A strapped 250 g battery must not slide on, or be scuffed by, the hard top plate of a quadcopter that crashes and gets wet. From a datum on the centreline with y aft, the plate is 30 to 39 mm wide, a camera mount ends at y −40, flush screws at (±10.2, 22) and (±10.2, 75) must stay reachable, and the battery's lead passes through an opening from y 7 to 30. Eight triangular lightening windows surround 3.6 mm holes at (0, −10.7) and (0, 49.7), the rearmost from y 55 to 64. A front opening up to 24 mm wide ends at about y −29, no gram should be wasted, and the yearly need is 800.

Grip in the wet and some cushioning call for rubber: EPDM sheet, 2 mm thick, with an adhesive back, so it needs no fasteners. A flat piece like this comes out of the strip in one stroke of a steel-rule die, holes included.

The pad runs from y −39.6, just behind the camera mount, to about y 69, short of the rear screws. Its sides follow the plate's edges, to give the battery the full width.

It repeats seven of the plate's triangular windows and both small holes, and its ends are notched for the rearmost triangle and the front opening, because rubber over an opening would add mass with nothing behind it. The middle window is wider than the lead needs: it spreads sideways round the two screws at y 22, so the plate can be taken off with the pad still stuck to it.

The part in CadQuery (millimetres):

```python
"""Battery pad."""

import math
import cadquery as cq

PAD_T = 2
DECK_SIDE = [(15, -18, 70), (15.4, 2, 50), (19.8, 18.5, 6), (15.4, 29, 14), (15.3, 63.5, 4)]
PAD_FRONT = [(0, -30, 30), (9, -28.4, 2), (11.8, -31.5, 2), (11.8, -36, 2), (13, -39.6, 1), (19.3, -39.6, 1.5)]
PAD_REAR = [(17.4, 68.3, 2), (10.5, 69, 3), (0, 55, 1.2)]
PAD_MID_WINDOW = [(0, 6.8, 30), (8.5, 7.6, 1.5), (12, 12, 1.5), (9.2, 18.2, 1), (13.9, 18.6, 3.2), (13.9, 25.7, 3.2), (7.6, 25.8, 1), (6.6, 29.6, 1.05)]
HUBS, HUB_D = (-10.7, 49.7), 3.6
TRUSS_SIDE = [(11.7, -16.3, 0.8), (11.7, 16.3, 0.8), (4.6, 3.6, 1.05), (6, 0, 4), (4.6, -3.6, 1.05)]
TRUSS_END = [(0, 5.2, 1.5), (5.8, 14.6, 1.05), (0, 15.2, 20), (-5.8, 14.6, 1.05)]
TRUSS_REAR_END = [(0, -5, 1.5), (-7.2, -16.3, 1.05), (7.2, -16.3, 1.05)]


def profile(sketch, corners):
    """Draw a closed outline with straight sides between the corners (x, y, radius)."""
    points = [cq.Vector(x, y) for x, y, _ in corners]
    for k, (*_, radius) in enumerate(corners):
        here = points[k]
        back, on = (points[k - 1] - here).normalized(), (points[(k + 1) % len(points)] - here).normalized()
        half = back.getAngle(on) / 2
        reach = radius / math.tan(half)
        crown = here + (back + on).normalized() * (radius / math.sin(half) - radius)
        start, end = here + back * reach, here + on * reach
        sketch = sketch.lineTo(start.x, start.y) if k else sketch.moveTo(start.x, start.y)
        sketch = sketch.threePointArc((crown.x, crown.y), (end.x, end.y))
    return sketch.close()


def flipped(corners, x=1, y=1, shift=0):
    return [(x * u, y * v + shift, radius) for u, v, radius in corners]


def both_halves(half):
    return half + flipped([corner for corner in half[::-1] if corner[0]], x=-1)


PAD_OUTLINE = PAD_FRONT + DECK_SIDE + PAD_REAR
TRUSS = [*(flipped(TRUSS_SIDE, x=side, shift=y) for y in HUBS for side in (1, -1)),
         *(flipped(TRUSS_END, y=way, shift=HUBS[0]) for way in (1, -1)), flipped(TRUSS_REAR_END, shift=HUBS[1])]


def truss_windows(sketch):
    """The triangles and hub holes that top plate and pad share."""
    for corners in TRUSS:
        sketch = profile(sketch, corners)
    return sketch.pushPoints([(0, y) for y in HUBS]).circle(HUB_D / 2)


pad = profile(cq.Workplane("XY"), both_halves(PAD_OUTLINE)).extrude(PAD_T)
windows = profile(cq.Workplane("XY"), both_halves(PAD_MID_WINDOW))
windows = truss_windows(windows).extrude(PAD_T)

result = pad.cut(windows)
```
